We need the part that holds the turntable bearing's outer race under the turret of a small robot arm. Take the underside of the turret floor as datum, centred on the turning axis.

- The race is 37 mm outside and 7 mm wide, and bears against the floor.
- The floor has four M3 clearance holes at 22.6 mm radius, at 68°, 112°, 212° and 328°. Screws come up from below, with heads 3 mm high.
- The fixed base deck lies 13 mm below the floor. A fixed hub flange, 28.5 mm across, fills the middle from 7 mm down to the deck.

The arm tilts the bearing with up to 1.3 N m. Tightening the screws must not squeeze the race. Use is indoors and dry; 1,000 a year.

The race has to be held from below and round its rim, while the screw force goes elsewhere. I cut the outline from 6061-T6 plate by laser, then mill the posts, lip and seat and bore the seat in one set-up, so that seat and lip are square to each other.

Four solid 7 mm posts stand 9 mm high: the race's 7 mm plus a 2 mm lip under it. The screws pull the posts against the floor, not the race. The total height leaves 13 − 9 − 3 = 1 mm between the screw heads and the deck.

The lip's 33 mm opening leaves 2 mm under the race all round and clears the hub flange by 2.25 mm. The race is bonded in, not pressed, so the seat is 37.03 mm, which leaves room for a thin film of adhesive. It is only 2.5 mm deep. Between the posts the body is therefore just 4.5 mm thick. Ears 8 mm wide reach out from the 41 mm ring to carry the posts.

CAD program (OpenSCAD, mm):

```openscad
// Bearing ring. z = 0 is the lip's underside, 9 mm below the turret floor; z points up to the floor.

$fn = 96;
eps = 0.01;

M3_CLEAR = 3.4;
B6805 = [25, 37, 7, 28.8, 0, 0];
RACE_HOLE = 33;
RING_D = 41;
RING_LIP = 2;
RING_SEAT = 2.5;
RING_EAR = 8;
RING_POST_D = 7;
RING_H = RING_LIP + B6805[2];
RING_BORE = B6805[1] + 0.03;
POST_R = 22.6;
POST_ANGLES = [68, 112, 212, 328];
POSTS = [for (a = POST_ANGLES) POST_R * [cos(a), sin(a)]];

module bearing_ring_outline() {
    circle(d = RING_D);
    for (angle = POST_ANGLES)
        rotate(angle)
            hull() {
                circle(d = RING_EAR);
                translate([POST_R, 0]) circle(d = RING_EAR);
            }
}

module bearing_ring() {
    difference() {
        union() {
            linear_extrude(RING_LIP + RING_SEAT) bearing_ring_outline();
            for (post = POSTS)
                translate(post) cylinder(d = RING_POST_D, h = RING_H);
        }
        translate([0, 0, -eps])
            cylinder(d = RACE_HOLE, h = RING_H + 2 * eps);
        translate([0, 0, RING_LIP])
            cylinder(d = RING_BORE, h = RING_SEAT + eps);
        for (post = POSTS)
            translate([post[0], post[1], -eps])
                cylinder(d = M3_CLEAR, h = RING_H + 2 * eps);
    }
}

bearing_ring();
```
